An encoder housing on the back of a servo motor needs a removable closure, tight to dust and water jets (IP65), that also carries a steel disc, 31 x 0.5 mm, to screen a magnetic sensor. Seen from the housing's rear face, with the motor axis as origin and y upward, the opening is a circle of 17.4 mm radius joined to a duct 14.4 mm wide that reaches y 25.2 mm; round it runs a rebate 1.1 mm wide and 1.15 mm deep with a rubber gasket of 0.85 x 1.45 mm. The face is 40 mm square with 2 mm corners, and has a tower 25 mm wide up to y 28.4 mm and a lug of 2.8 mm radius round each tapping screw. M2 screws pass at (±17.6, ±10.3) mm and 2.2 mm tapping screws at (±12.2, 22.6) mm, keys must pass at (16.3, 16.3) and (-16.3, -16.3) mm, cable cores lie just inside the face, and 10 mm are free behind it. Yearly need: 60,000, at about 81 °C.

The gasket needs an inner wall, or it would slip into the opening. A lip follows the opening's outline with 0.2 mm of play and goes in 1.7 mm, past the rebate's floor. With the rebate it makes a groove 1.3 mm wide, in which the gasket is squeezed from 1.45 to 1.15 mm.

The plate is 1.2 mm thick. Its middle is raised by a 1.7 mm crown, hollow to 1.6 mm depth, which houses the steel disc and leaves 1.1 mm between disc and housing face for the cores. The disc is glued to the crown's roof, since the hollow is open below it. The crown also stiffens the plate between its screws.

Six 2.4 mm holes take the screws, and two corners are cut away for the keys. The lid is moulded in flame-retardant glass-filled PBT, in a simple two-plate mould, since nothing is undercut. Straight walls would scrape along the steel as the lid leaves it, so lip, plate edge and holes have 0.5° of draft; over the lip's 1.7 mm that takes 0.015 mm from each side. The mould parts at the plate's outer face, and the holes keep their 2.4 mm there, at their narrow end. With 2.9 mm of height it stays well inside the free 10 mm.

The model, in build123d:

```python
"""Cover lid. Its lip enters the cover's mouth and is the inner wall of the gasket's groove."""

from functools import cache
from math import cos, radians, sin
from build123d import *

FRAME = 40
CORNER_R = 2
EAR = 5
MOUNT_PCD = 46
MOUNT_ANGLE = 45
SCOOP_R, SCOOP_FLARE, SCOOP_WALL, CREASE, LIP_R = 3.6, 3, 1, 12.2, 0.4
HALF = FRAME / 2
CHAMFER = 0.3
DRAFT = 0.5
TAPPING_CLEAR = 2.4
COVER_SCREW_AT = (17.6, 10.3)
LIP_CUT = 12.9
TOWER_W, TOWER_TOP, TOWER_R = 25, 28.4, 0.8
LUG_AT = (12.2, 22.6)
LUG_R = 2.8
ROOM_R = 17.4
DUCT_W = 14.4
DUCT_TOP = 25.2
DUCT_R = 2.5
LID_LIP_PLAY, LID_LIP_W, LID_LIP_H = 0.2, 0.9, 1.7
LID_T, CROWN_R, CROWN_H = 1.2, 17.5, 1.7
CROWN_ROOM = (16, 1.6)


def polar(r, angle):
    return r * cos(radians(angle)), r * sin(radians(angle))


def slope(length, angle):
    return length * sin(radians(angle)) / cos(radians(angle))


MOUNT_HOLES = [polar(MOUNT_PCD / 2, MOUNT_ANGLE + turn) for turn in (0, 180)]
COVER_SCREWS = [(i * COVER_SCREW_AT[0], j * COVER_SCREW_AT[1]) for i, j in ((1, 1), (-1, 1), (-1, -1), (1, -1))]
LID_SCREWS = [(i * LUG_AT[0], LUG_AT[1]) for i in (1, -1)]


def outline(points, plane=Plane.XY):
    """A closed outline through (x, y), or (x, y, radius) where the corner is rounded."""
    with BuildSketch(plane) as sketch:
        with BuildLine():
            Polyline([point[:2] for point in points], close=True)
        make_face()
        rounded = [point for point in points if len(point) == 3]
        for radius in dict.fromkeys(point[2] for point in rounded):
            corners = sketch.vertices()
            fillet([min(corners, key=lambda v: (v.X - x) ** 2 + (v.Y - y) ** 2) for x, y, r in rounded if r == radius], radius)
    return sketch.sketch


def section(points):
    """The half section (r, z) of a round piece."""
    return outline(points, Plane.XZ)


@cache
def frame_outline(corner_r, lips=True):
    """The square frame, scooped at two corners so that a key reaches the mounting screws."""
    centre = Vector(MOUNT_HOLES[0])
    root = centre + Vector(polar(SCOOP_R, -MOUNT_ANGLE - SCOOP_FLARE))
    lip = root + Vector(polar(SCOOP_WALL, MOUNT_ANGLE - SCOOP_FLARE))
    side = [(root.X, root.Y), (lip.X, lip.Y), (HALF, CREASE), (HALF + 1, CREASE)]
    with BuildSketch() as scoop:
        with BuildLine():
            Polyline(*side, (HALF + 1, HALF + 1), *[(y, x) for x, y in reversed(side)])
            ThreePointArc(root, centre - Vector(polar(SCOOP_R, MOUNT_ANGLE)), (root.Y, root.X))
        make_face()
        if not lips:
            with Locations((centre.X, LIP_CUT), (LIP_CUT, centre.Y)):
                Rectangle(EAR, EAR, align=Align.MIN)
    with BuildSketch() as frame:
        RectangleRounded(FRAME, FRAME, corner_r)
        with PolarLocations(0, 2):
            add(scoop.sketch, mode=Mode.SUBTRACT)
        if lips:
            fillet([v for v in frame.vertices() if abs(Vector(v).length - lip.length) < 0.001], LIP_R)
    return frame.sketch


def tower_outline():
    return outline([(-TOWER_W / 2, HALF - 1), (TOWER_W / 2, HALF - 1), (TOWER_W / 2, TOWER_TOP, TOWER_R), (-TOWER_W / 2, TOWER_TOP, TOWER_R)])


def lug_outline():
    x, top = LUG_AT[0] + LUG_R, LUG_AT[1] + LUG_R
    return outline([(-x, HALF - 1.5), (x - 2, HALF - 1.5), (x, HALF + 0.5), (x, top, LUG_R), (-x, top, LUG_R)])


def room_outline(grow):
    """The cover's mouth: round over the encoder, with a duct up to the cable."""
    with BuildSketch() as room:
        Circle(ROOM_R + grow)
        with Locations((0, DUCT_TOP / 2)):
            RectangleRounded(DUCT_W + 2 * grow, DUCT_TOP + 2 * grow, DUCT_R + grow)
        fillet([v for v in room.vertices() if abs(Vector(v).length - ROOM_R - grow) < 0.001 and v.Y > 1], 2 - grow)
    return room.sketch


with BuildPart() as lid:
    extrude(room_outline(-LID_LIP_PLAY), -LID_LIP_H, taper=DRAFT)
    chamfer(lid.edges().group_by(Axis.Z)[0], CHAMFER)
    extrude(room_outline(-LID_LIP_PLAY - LID_LIP_W), -LID_LIP_H, taper=-DRAFT, mode=Mode.SUBTRACT)
    # The mould parts at the plate's outer face, from which its edge narrows toward the lip
    for shape in (frame_outline(CORNER_R, lips=False), tower_outline(), lug_outline()):
        extrude(Plane.XY.offset(LID_T) * shape, -LID_T, taper=DRAFT)
    revolve(section([(0, LID_T), (CROWN_R + 0.3, LID_T), (CROWN_R, LID_T + CROWN_H, 0.4), (0, LID_T + CROWN_H)]), Axis.Z)
    revolve(section([(0, 0), (CROWN_ROOM[0] + 0.3, 0), (*CROWN_ROOM, 0.4), (0, CROWN_ROOM[1])]), Axis.Z, mode=Mode.SUBTRACT)
    with Locations(COVER_SCREWS + LID_SCREWS):
        Cone(TAPPING_CLEAR / 2 + slope(LID_T, DRAFT), TAPPING_CLEAR / 2, LID_T, align=(Align.CENTER, Align.CENTER, Align.MIN), mode=Mode.SUBTRACT)

result = lid.part
```
